An aerial stands up through a quadcopter's metal roof and needs something to hold it there and keep the hole's edge off its sleeve. Datum: the hole's axis, z = 0 at the plate's underside.

The plate is 1.5 mm thick and the hole 4.6 mm in diameter. The aerial's round sleeve is 2.8 mm across and ends 0.7 mm below the plate, where thinner coax, 1.4 mm across, carries on to a U.FL plug about 3 mm wide and 2 mm high. The aerial weighs 1.6 g, rises 55 mm above the roof, and gets pulled and bent in crashes. The new part goes in from below before the aerial is pushed down through it, and mustn't stand above the roof. Build rate: 400 craft a year, one each.

This is a small flanged ring in PA12, printed from powder. Nylon is softer than the plate's edge and doesn't cut the sleeve.

The body is 4.4 mm across in the 4.6 mm hole, and the bore is 3.0 mm round the 2.8 mm sleeve. That leaves 0.2 mm on each diameter for glue and a 0.7 mm wall between.

The flange is 7 mm across and 1 mm thick, and lies under the plate. An upward pull on the aerial therefore bears on metal and not on the glue round the body alone. It also lengthens the hold on the sleeve from 1.3 to 2.0 mm, which steadies the aerial when it is bent. The body is 1.3 mm high and so ends 0.2 mm below the roof's upper face.

A slit 1.6 mm wide runs down one side, through body and flange. A closed ring wouldn't let the aerial through: the plug on its coax is about 3.6 mm from corner to corner, 0.6 mm more than the bore. So the plug goes down through the bare 4.6 mm hole first, and the ring slips sideways onto the 1.4 mm coax and up into the hole. Then the aerial's sleeve is pushed down through the ring. At 2.8 mm the sleeve is too wide to slip out by the slit.

CAD program (build123d, mm):

```python
"""Aerial bush. z = 0 is the top plate's underside."""

from build123d import *

AERIAL_HOLE = 4.6
SHRINK_D = 2.8
COAX_D = 1.4
BUSH_FLANGE, BUSH_FLANGE_T, BUSH_H, BUSH_PLAY = 7, 1, 1.3, 0.2
ON_FLOOR = (Align.CENTER, Align.CENTER, Align.MIN)
HANGING = (Align.CENTER, Align.CENTER, Align.MAX)

with BuildPart() as bush:
    Cylinder((AERIAL_HOLE - BUSH_PLAY) / 2, BUSH_H, align=ON_FLOOR)
    Cylinder(BUSH_FLANGE / 2, BUSH_FLANGE_T, align=HANGING)
    Hole((SHRINK_D + BUSH_PLAY) / 2)
    # A slit for the coax, whose plug is too big for the bore
    Box(COAX_D + BUSH_PLAY, BUSH_FLANGE, 2 * (BUSH_H + BUSH_FLANGE_T), align=(Align.CENTER, Align.MIN, Align.CENTER), mode=Mode.SUBTRACT)

result = bush.part
```
